The left leg of a walking robot hangs from a yoke that swings sideways; this is the yoke's floor. Places are (outward, rearward) in mm: outward from the swing axis, which runs fore and aft above it, and rearward from the hip's flexion axis, which runs across below it.

- On top, M5 and 4 mm dowels:
  - bearing gables: screws (±20, -99.5), (±20, 129.5); dowels (50, -99.5), (-50, 129.5)
  - hip drive: screws (±19, -52), (±19, -10); dowels (±28.5, -28)
  - lever: screws (-29 and -61, 63 and 81); dowels (-45, 63), (-45, 81)
- Below, hip cheeks: screws (±62.5, ±26); dowels (±62.5, 0).
- Screw heads under the drive and over the cheeks lie flush.
- Ropes pass at (±17, ±40).
- Cable clips, M4: on top at (44, 72), on the outer edge at 11.5.
- Loads: 2,500 N vertical at the lever; 100 N m fore-and-aft from the hip.
- Under the torso's plates, at -89 to -82 and 112 to 119, stay within ±30.
- 5 a year.

Everything on the hip meets in this plate, so I make it one flat piece of 7075-T6, milled and reamed, with no joints of its own. At 10 thick it sinks the M5 heads 5.4 and keeps 4.6 under them.

The body is 138 wide to reach the cheeks. Fore and aft it narrows to a neck of 52, which passes under the torso's plates, and widens again to 118 for the gables.

The rear neck is slender and works hard. The gable there takes 2,500 x 171.5 / 229 = 1,870 N from the lever and 100 / 0.229 = 440 N from the hip. Beside the neck's window, 27.5 from the gable, that gives 2,310 x 27.5 / (28 x 10² / 6) = 136 MPa, well within 7075.

Two windows let the ropes through; the others save weight. On the inner side the plate flares from the lever into the neck.

The model, in build123d:

```python
"""Left yoke base. z = 0 is the upper face."""

from build123d import *

PULLEY_R = 40  # pitch radius at hip and knee; each ball screw is tangent to its pulley
PITCH = {3: 0.5, 4: 0.7, 5: 0.8, 6: 1, 8: 1.25, 10: 1.5}
CLEAR = {3: 3.4, 4: 4.5, 5: 5.5}
CBORE_D, CBORE_H = 9.5, 5.4  # counterbore for M5
DOWEL_D = 4
BLOCK_W = 102
BLOCK_BACK = 40
FORK_X, FORK_SCREWS, FORK_DOWEL = 28.5, (-12, 30), 12  # the hip drive's dowels and rows of screws, from its ball screw
DECK_X = 19  # threads in the hip drive's foot, by which it is screwed to this plate from below
ABDUCTOR_Y = 72
LEVER_R = 45
LEVER_SCREW_X = 16
LEVER_ROW = 9
FRAME_FRONT, FRAME_REAR = -82, ABDUCTOR_Y + BLOCK_BACK  # inner faces
FRAME_T = 5
BASE_T = 10
BASE_W = 136
NECK_W = 52
GABLE_W, GABLE_GAP, GABLE_SCREW_X, GABLE_DOWEL_X = 118, 7, 20, 50
CHEEK_T = 11
CHEEK_SCREW_Y = 26
GABLE_FRONT, GABLE_REAR = FRAME_FRONT - FRAME_T - GABLE_GAP, FRAME_REAR + FRAME_T + GABLE_GAP
RAIL_T = 5
RAIL_GAP = 1
CHEEK_X = BLOCK_W / 2 + RAIL_T + RAIL_GAP
EDGE_CLIP_Y = 11.5
DECK_CLIP = (44, 72)
DOWN = (Align.CENTER, Align.CENTER, Align.MAX)
X, Y, Z = Vector(1, 0, 0), Vector(0, 1, 0), Vector(0, 0, 1)


def at(origin, z=Z, x=None):
    """A place whose z axis points along z."""
    return Plane(origin=origin, z_dir=z, x_dir=x if x is not None else X if abs(Vector(z).X) < 0.9 else Y).location


def both(points):
    """Points and their mirror images in x."""
    return [(s * p[0], *p[1:]) for p in points for s in (1, -1)]


def level(points, z):
    return [(x, y, z) for x, y in points]


def rounded(corners, r=0):
    """A face from corners (x, y, radius); a corner without a radius takes r."""
    with BuildSketch() as sketch:
        with BuildLine():
            FilletPolyline(*[c[:2] for c in corners], radius=[c[2] if len(c) > 2 else r for c in corners], close=True)
        make_face()
    face = sketch.face()
    return face if face.normal_at().Z > 0 else -face


def bore(d, depth, lead_in=0):
    Cylinder(d / 2, depth, align=DOWN, mode=Mode.SUBTRACT)
    if lead_in:
        Cone(d / 2, d / 2 + lead_in, lead_in, align=DOWN, mode=Mode.SUBTRACT)


def tapped(d, depth):
    """A blind thread, and the tap drill's hole under it."""
    bore(d, depth)
    bore(d - PITCH[d], depth + 3 * PITCH[d])


def counterbored(depth):
    bore(CLEAR[5], depth)
    bore(CBORE_D, CBORE_H)


LEVERS_Y = [ABDUCTOR_Y + s * LEVER_ROW for s in (1, -1)]
GABLES_Y = (GABLE_FRONT - CHEEK_T / 2, GABLE_REAR + CHEEK_T / 2)
BASE_ACTUATOR_SCREWS = both([(DECK_X, y - PULLEY_R) for y in FORK_SCREWS])
BASE_ACTUATOR_DOWELS = both([(FORK_X, FORK_DOWEL - PULLEY_R)])
BASE_CHEEK_SCREWS = both([(CHEEK_X + CHEEK_T / 2, y) for y in (CHEEK_SCREW_Y, -CHEEK_SCREW_Y)])
BASE_CHEEK_DOWELS = both([(CHEEK_X + CHEEK_T / 2, 0)])
BASE_LEVER_SCREWS = [(s * LEVER_SCREW_X - LEVER_R, y) for s in (1, -1) for y in LEVERS_Y]
BASE_LEVER_DOWELS = [(-LEVER_R, y) for y in LEVERS_Y]
BASE_GABLE_SCREWS = both([(GABLE_SCREW_X, y) for y in GABLES_Y])
BASE_GABLE_DOWELS = [(s * GABLE_DOWEL_X, y) for s, y in zip((1, -1), GABLES_Y)]
BASE_DOWELS = BASE_ACTUATOR_DOWELS + BASE_CHEEK_DOWELS + BASE_LEVER_DOWELS + BASE_GABLE_DOWELS

neck, bar, wide = NECK_W / 2, GABLE_W / 2, BASE_W / 2 + 1
front, rear = [(bar, GABLE_FRONT - CHEEK_T, 1.5), (bar, GABLE_FRONT, 1.5), (neck, GABLE_FRONT, 5), (neck, -60, 8), (wide, -60, 10)], [(neck, GABLE_REAR, 5), (bar, GABLE_REAR, 1.5), (bar, GABLE_REAR + CHEEK_T, 1.5)]
outer = [(wide, 48, 20), (52, ABDUCTOR_Y + 18, 4), (neck, ABDUCTOR_Y + 18, 8)]
inner = [(wide, ABDUCTOR_Y + 17, 4), (neck + 16, ABDUCTOR_Y + 17, 15), (neck, FRAME_REAR - 4, 15)]  # flares from the lever into the neck
windows = [(-23, -45, 23, -17), (34, -51, 50, -7), (-50, -51, -34, -7), (-4, 56, 34, 80), (-14, -88, 14, -62), (-10, 102, 14, 119)]
with BuildPart() as base:
    with BuildSketch():
        add(rounded(front + outer + rear + [(-x, y, r) for x, y, r in reversed(front + inner + rear)]))
        for x0, y0, x1, y1 in windows:  # for the ropes, and to save weight
            add(rounded([(x0, y0), (x1, y0), (x1, y1), (x0, y1)], 4.5), mode=Mode.SUBTRACT)
        add(rounded([(-44, 8), (54, 8), (54, 47), (-22, 47), (-44, 24)], 4.5), mode=Mode.SUBTRACT)
    extrude(amount=-BASE_T)
    with Locations(*[at(p, -Z) for p in level(BASE_ACTUATOR_SCREWS, -BASE_T)]):
        counterbored(BASE_T)
    with Locations(*BASE_CHEEK_SCREWS):
        counterbored(BASE_T)
    with Locations(*BASE_LEVER_SCREWS, *BASE_GABLE_SCREWS):
        bore(CLEAR[5], BASE_T)
    with Locations(*BASE_DOWELS):
        bore(DOWEL_D, BASE_T)
    with Locations(DECK_CLIP):
        bore(4, BASE_T)
    with Locations(at((wide, EDGE_CLIP_Y, -BASE_T / 2), X)):
        tapped(4, 8.5)

result = base.part
```
